In a brake piston spreader, a rotating sleeve drives two threaded studs apart. This is the thinner one. Measure from the inner face of its pressure plate.

- Plate: 4 mm thick, with a hexagonal hole 11 mm across flats, corners R2, and a 90-degree countersink to 15 mm on the outer face. The joint must be permanent and flush.
- Sleeve: with the tool closed, its end face rests on this part at 2 mm. Its M14 x 2 left-hand thread runs from 2 to 12 mm, followed by a wider bore.
- Travel: 16 mm outward. A stop screw, M6 x 1 with a 7 mm shank, then meets the sleeve's step at 12 mm with its head.
- Closed, the tip and the screw's 3.5 mm head enter a blind bore 15.5 mm wide, with its floor at 32 mm.
- Loads: 9 kN on the axis; 4.2 kN at 25 mm off it; 12.4 kN on the stop screw.
- 20,000 a year.

Two demands pull against each other: the end in the plate must be soft enough to rivet, and the rest must bear 4.2 kN x 25 mm = 105 N m. Cold-heading steel 23MnB4 does both. It is turned from annealed bar, and induction hardening stops at the shoulder.

The tip lies at 28 mm, so that the stop screw's head meets the step after 16 mm. A collar 16 mm across and 2 mm high lands on the sleeve.

Behind the thread is a round relief, 11.4 mm across, where the threading tool runs out. It is the narrowest section of the hardened part. With a 900 MPa skin 1.5 mm deep over a 280 MPa core, it folds at 160 N m; soft throughout, it would fold at 69 N m.

The M6 hole is drilled 10 mm deep. At full opening its full width ends level with the sleeve's end face, so what stands out is solid but for the drill's point.

The part in CadQuery (millimetres):

```python
"""Small stud."""

import math
import cadquery as cq

PLATE_T = 4
HEX_AF, HEX_R, SINK_D = 11, 2, 15  # each stud is riveted flush in a countersunk hexagon
SMALL_D, SMALL_PITCH, SMALL_LEAD_IN = 14, 2, 1
TURNS = 8  # from closed, 42 wide, to the stops, 66 wide
SMALL_TRAVEL = TURNS * SMALL_PITCH
GAP, COLLAR_D = 2, 16  # between plates and sleeve lie the small stud's collar and an O-ring 18.5 x 2, which is a cushion and seals nothing
SMALL_NUT_L = 10  # length of the sleeve's small thread
SMALL_NECK = 11.4
RELIEF_W = 2
SMALL_L = GAP + SMALL_NUT_L + SMALL_TRAVEL
STOP_D = 6
TAP_DEPTH, TAP_DRILL, TAP_DRILL_DEPTH, TAP_DRILL_POINT, TAP_MOUTH = 8.5, 5, 10, 118, 7


def rivet_end():
    """A stud's end as set: it fills the plate's hexagon and countersink."""
    hexagon = (
        cq.Workplane("XY")
        .polygon(6, HEX_AF / math.cos(math.radians(30)))
        .extrude(-PLATE_T)
        .edges("|Z")
        .fillet(HEX_R)
    )
    sink = cq.Solid.makeCone(SINK_D / 2, SINK_D / 2 - PLATE_T, PLATE_T, pnt=cq.Vector(0, 0, -PLATE_T))
    return hexagon.union(cq.Workplane(obj=sink))


collar, crest, floor = COLLAR_D / 2, SMALL_D / 2, SMALL_L - TAP_DRILL_DEPTH
neck, relief_r = SMALL_NECK / 2, RELIEF_W / 2
point = floor - TAP_DRILL / 2 / math.tan(math.radians(TAP_DRILL_POINT / 2))

drill = (
    cq.Workplane("XZ")
    .polyline([(0, SMALL_L), (0, point), (TAP_DRILL / 2, floor), (TAP_DRILL / 2, SMALL_L)])
    .close()
    .revolve(360, (0, 0, 0), (0, 1, 0))
)

result = (
    cq.Workplane("XZ")
    .moveTo(0, 0)
    .lineTo(collar, 0)
    .lineTo(collar, GAP)
    .lineTo(neck + relief_r, GAP)
    .threePointArc((neck, GAP + relief_r), (neck + relief_r, GAP + RELIEF_W))
    .lineTo(crest, GAP + RELIEF_W)
    .lineTo(crest, SMALL_L - SMALL_LEAD_IN)
    .lineTo(crest - SMALL_LEAD_IN, SMALL_L)
    .lineTo(0, SMALL_L)
    .close()
    .revolve(360, (0, 0, 0), (0, 1, 0))
    .cut(drill)
    .faces(">Z")
    .workplane(origin=(0, 0, SMALL_L))
    .cskHole(STOP_D, TAP_MOUTH, 90, depth=TAP_DEPTH)
    .union(rivet_end())
)
```
